Air at up to 10 bar pushes this part alternately from both sides, at up to 500 mm/s, in a greased 20 H8 bore. It passes the force to a rod. Positions run backward from the rod's shoulder.

- Rod: shoulder 9 mm across, tail 5.97 mm.
- Nut behind: its hub, 11.97 mm across, presses at 3 mm with 3.3 kN and must be centred. A 19.4 mm ring magnet round the hub needs the room from 4 mm on.
- Front pad: 17 mm across, 2.5 mm thick, at the shoulder. It bulges when it strikes, with up to 1.1 kN, and must stay the first thing to touch the 17.5 mm stop.
- Bore seal: one ring, 13.8 mm inside, 20.3 mm outside and 1.4 mm wide when free; wants about 8% squeeze.
- Rod seal: O-ring 6 × 1.
- Light, to keep end blows low. 20,000 needed yearly.

Low moving mass points to aluminium. 6061-T6 also carries the clamp: 3.3 kN on the shoulder's 29 mm² is about 112 MPa. The part is turned, with every fit cut in the first chucking, so that bore, socket and seal groove share one axis. It is then chromated.

- The outside is 19.88 mm, 0.12 mm under the bore.
- The seal groove is 14 mm in diameter and 1.7 mm wide. It squeezes the ring from 3.25 to 3.0 mm, or 8%.
- A 12 H7 socket, 1 mm deep, centres the hub.
- The O-ring's seat, 7.6 mm across and 1.3 mm deep, squeezes its cord by about 18% on the tail. The hub closes it.
- A front recess 18.2 mm across leaves the pad 0.6 mm all round to bulge. It is 1 mm deep, so the pad still stands 1.5 mm in front of the rim.

CAD program (build123d, mm):

```python
"""Piston. Z = 0 is its rear face and +Z points forward; the rod's shoulder bears at Z = 4."""

from build123d import *

BORE_D = 20
CHAMFER = 0.3
EDGE_BREAK = 0.2
PISTON_D, PISTON_L = BORE_D - 0.12, 5
PISTON_HOLE_D = 6  # H7
RECESS_D, RECESS_DEPTH = 18.2, 1  # leaves room round the front pad, and clears the stop
PISTON_GROOVE_D, PISTON_GROOVE_W, PISTON_GROOVE_Z = 14, 1.7, 1.2
SOCKET_D, SOCKET_DEPTH = 12, 1  # H7, centres the nut's hub
GASKET_SEAT_D, GASKET_SEAT_DEPTH = 7.6, 1.3
FROM_BASE = (Align.CENTER, Align.CENTER, Align.MIN)


def circles(part, *places):
    """The part's round edges about Z at each (diameter, z)."""
    return [e for e in part.edges().filter_by(GeomType.CIRCLE) for d, z in places
            if abs(2 * e.radius - d) < 1e-3 and (e.arc_center - Vector(0, 0, z)).length < 1e-3]


def ring(outer_d, inner_d, z, width):
    """A plain ring standing on z: the room of a groove."""
    with BuildPart() as groove:
        with BuildSketch(Plane.XY.offset(z)):
            Circle(outer_d / 2)
            Circle(inner_d / 2, mode=Mode.SUBTRACT)
        extrude(amount=width)
    return groove.part


with BuildPart() as piston:
    Cylinder(PISTON_D / 2, PISTON_L, align=FROM_BASE)
    add(ring(BORE_D, PISTON_GROOVE_D, PISTON_GROOVE_Z, PISTON_GROOVE_W), mode=Mode.SUBTRACT)
    with Locations((0, 0, PISTON_L)):
        CounterBoreHole(PISTON_HOLE_D / 2, RECESS_D / 2, RECESS_DEPTH)
    Cylinder(SOCKET_D / 2, SOCKET_DEPTH, align=FROM_BASE, mode=Mode.SUBTRACT)
    with Locations((0, 0, SOCKET_DEPTH)):
        Cylinder(GASKET_SEAT_D / 2, GASKET_SEAT_DEPTH, align=FROM_BASE, mode=Mode.SUBTRACT)
    chamfer(circles(piston, (PISTON_D, 0), (PISTON_D, PISTON_L), (SOCKET_D, 0), (GASKET_SEAT_D, SOCKET_DEPTH),
                    (PISTON_HOLE_D, PISTON_L - RECESS_DEPTH)), CHAMFER)
    chamfer(circles(piston, (PISTON_D, PISTON_GROOVE_Z), (PISTON_D, PISTON_GROOVE_Z + PISTON_GROOVE_W),
                    (RECESS_D, PISTON_L)), EDGE_BREAK)

result = piston.part
```
